Two circuit boards of a solar raft need an inner housing that keeps drips and loose leads off them inside the main box, where it is warm and may be damp. Measured in mm from the middle of the housing's underside, it stands on four supports at (±30, ±70), which take 2.9 screws from above. One board, 100 x 100, is centred at (0, 48) with screws on a 92 square; the other, 100 x 80, at (0, −58) with screws on 92 x 72. Their plugs stand along both long sides of the housing and must stay reachable from above, with a flat lid cut to suit. Neighbours leave 69 to either side in x, 120 in y and about 100 in height. Loads are only the boards' weight and the pull of plugs; 500 housings a year.

An open tray moulded in ASA does this with a plain two-part mould: everything draws upward or downward and no slide is needed. Walls are 2 mm with 1° of draft.

The tray is 118 x 216 mm inside its flange, which leaves a little room round both boards, and 44 mm high. Eight posts lift the boards 9 mm off the floor, clear of soldered pins and of any water that gathers. About 31 mm is left above them for plugs and bending leads.

The four foot holes lie between the posts and are covered by the boards, so the housing is screwed down first.

A 9 mm flange stiffens the rim and carries the lid. The lid's screws go into bosses under this flange, outside the wall, so they take no room from the boards. The boards' and lid's screws cut their own thread in 2.3 mm holes.

The part in CadQuery (millimetres):

```python
"""Control box."""

import math
import cadquery as cq

CORNERS = [(1, 1), (-1, 1), (-1, -1), (1, -1)]
DRAFT = 1
RIB_FILLET = 0.9
BOARD_PILOT, BOARD_BOSS_D, BOARD_CLEAR = 2.3, 6.4, 3.2  # for thread-forming screws 2.9
CONTROL_L = 118
CONTROL_W = 216
CONTROL_H = 44
CONTROL_WALL = 2
CONTROL_FLANGE = 9
CONTROL_FEET = (30, 70)
CONTROL_POST_H = 9
BOARD_MARGIN = 4
POWER_BOARD, POWER_Y = (100, 100), 48
CONTROL_BOARD, CONTROL_Y = (100, 80), -58
CONTROL_LID_SCREWS = [(i * (CONTROL_L / 2 + 5), k * (CONTROL_W / 2 - 4)) for i, k in CORNERS]


def tan(degrees):
    return math.tan(math.radians(degrees))


def board_holes(size, x=0, y=0):
    return [(x + i * (size[0] / 2 - BOARD_MARGIN), y + k * (size[1] / 2 - BOARD_MARGIN)) for i, k in CORNERS]


def rounded_rectangle(length, width, radius):
    return cq.Sketch().rect(length, width).vertices().fillet(radius)


def tapered(sketch, z0, z1, draft=DRAFT):
    """The sketch carried from z0 down to z1, narrowing by the draft."""
    plane = cq.Plane(origin=(0, 0, z0), xDir=(1, 0, 0), normal=(0, 0, -1))
    return cq.Workplane(plane).placeSketch(sketch).extrude(z0 - z1, taper=draft)


def pegs(points, d, z0, z1, draft=DRAFT):
    """Bosses of diameter d at z1, which widen toward their root at z0."""
    height = abs(z1 - z0)
    direction = cq.Vector(0, 0, 1 if z1 > z0 else -1)
    peg = cq.Solid.makeCone(d / 2 + height * tan(draft), d / 2, height, cq.Vector(0, 0, z0), direction)
    return cq.Workplane("XY").pushPoints(points).eachpoint(lambda loc: peg.moved(loc))


def pins(points, d, z0, height):
    """Straight cutters of diameter d from z0 upward."""
    return cq.Workplane("XY", origin=(0, 0, z0)).pushPoints(points).circle(d / 2).extrude(height)


CONTROL_FOOT_SCREWS = [(i * CONTROL_FEET[0], k * CONTROL_FEET[1]) for i, k in CORNERS]
CONTROL_BOARD_SCREWS = board_holes(POWER_BOARD, 0, POWER_Y) + board_holes(CONTROL_BOARD, 0, CONTROL_Y)


def control_plan(out=0):
    return rounded_rectangle(CONTROL_L + 2 * out, CONTROL_W + 2 * out, 5 + out)


under = CONTROL_H - CONTROL_WALL

# Tub with its flange, filleted where the flange meets the wall
box = tapered(control_plan(), CONTROL_H, 0).faces("<Z").edges().fillet(CONTROL_WALL + 1)
flange = tapered(
    rounded_rectangle(CONTROL_L + 2 * CONTROL_FLANGE, CONTROL_W + 2 * CONTROL_FLANGE, 5), CONTROL_H, under, 2
)
flange_root = cq.selectors.BoxSelector(
    (-CONTROL_L / 2 - 1, -CONTROL_W / 2 - 1, under - 0.1),
    (CONTROL_L / 2 + 1, CONTROL_W / 2 + 1, under + 0.1),
    boundingbox=True,
)
box = box.union(flange).edges(flange_root).fillet(CONTROL_WALL / 2)

# Lid screw posts
box = box.union(pegs(CONTROL_LID_SCREWS, BOARD_BOSS_D - 0.4, under, CONTROL_H - CONTROL_POST_H))
box = box.cut(pins(CONTROL_LID_SCREWS, BOARD_PILOT, CONTROL_H - CONTROL_POST_H, CONTROL_POST_H))

# Room inside
room = tapered(control_plan(-CONTROL_WALL), CONTROL_H, CONTROL_WALL).faces("<Z").edges().fillet(1)
box = box.cut(room)

# Board posts, filleted at the floor
post_roots = cq.selectors.BoxSelector(
    (-CONTROL_L / 2 + 5, -CONTROL_W / 2 + 5, CONTROL_WALL - 0.1),
    (CONTROL_L / 2 - 5, CONTROL_W / 2 - 5, CONTROL_WALL + 0.1),
    boundingbox=True,
)
box = (
    box.union(pegs(CONTROL_BOARD_SCREWS, BOARD_BOSS_D - 0.4, CONTROL_WALL - 1, CONTROL_WALL + CONTROL_POST_H))
    .edges(post_roots)
    .fillet(RIB_FILLET)
)
box = box.cut(pins(CONTROL_BOARD_SCREWS, BOARD_PILOT, CONTROL_WALL, CONTROL_POST_H))

# Foot screw holes
box = box.cut(pins(CONTROL_FOOT_SCREWS, BOARD_CLEAR, 0, CONTROL_WALL))

result = box
```
